- Connects a gearmotor's shaft to a robot wheel, both ways of turning, with up to 0.49 N m. Distances are from the gearbox's front face.
- Shaft: 4 mm, ending at 12 mm, with a flat over its last 8 mm that leaves 3.5 mm.
- In the way: a 7 mm boss up to 2.5 mm, and two screw heads, 5.6 mm across, centred 8.5 mm from the axis and reaching 4.4 mm.
- Wheel: its hub has a hexagonal socket for 12 mm across flats, 4.5 mm deep, with its floor at 21 mm. An M4 × 8 screw enters through the 2 mm floor and holds the wheel on.
- The wheel carries 12.3 N at 20.5 mm.
- It must come off with hand tools to release the motor.
- 30,000 a year.

The wheel's socket wants a 12 mm hexagon, so I start from brass C360 bar of that section and turn the rest down. The last 6 mm stay hexagonal, longer than the socket, so the wheel seats on the end face.

The part is 18 mm long, from 3 mm to 21 mm, and clears the motor's boss by 0.5 mm. Its round body is 10 mm across because the motor's screw heads come within 5.7 mm of the axis, which leaves 0.7 mm.

From the motor's end a 4 mm reamed bore, 10 mm deep, takes 9 mm of shaft. The other 8 mm are tapped M4 for the wheel's screw, which uses 6 mm.

An M3 set screw presses on the shaft's flat, 4.5 mm from the inner end and well inside the flat's length. The 3 mm wall gives it six turns of thread, and one hex key frees the coupling.

The part in OpenSCAD (millimetres):

```openscad
// Coupling. z = 0 is its inner end, 3 mm out from the gearbox's front face, and Z points toward the wheel.

$fn = 96;
eps = 0.01;

SHAFT_D = 4;
HEX_AF = 12;
HEX_L = 6;
COUPLING_D = 10;
COUPLING_L = 18;
COUPLING_BORE_L = 10;
SET_SCREW_Z = 4.5;

r = COUPLING_D / 2;
hex_z = COUPLING_L - HEX_L;
fillet_r = 0.4;

// The half section (radius, z) of the round piece.
module profile() {
    polygon(concat(
        [[2.3, 0], [r - 0.4, 0], [r, 0.4]],
        [for (a = [180:-7.5:90])
            [r + fillet_r + fillet_r * cos(a), hex_z - fillet_r + fillet_r * sin(a)]],
        [[7, hex_z], [7, COUPLING_L - 1], [6, COUPLING_L], [2, COUPLING_L],
         [2, COUPLING_BORE_L], [SHAFT_D / 2, 0.3]]  // reamed 4 for the shaft, then tapped M4
    ));
}

module coupling() {
    difference() {
        intersection() {
            linear_extrude(COUPLING_L)
                circle(r = HEX_AF / 2 / cos(30), $fn = 6);
            rotate_extrude()
                profile();
        }
        // set screw, through the -y wall only
        translate([0, 0, SET_SCREW_Z])
            rotate([90, 0, 0])
                cylinder(h = r + eps, r = 3 / 2);
    }
}

coupling();
```
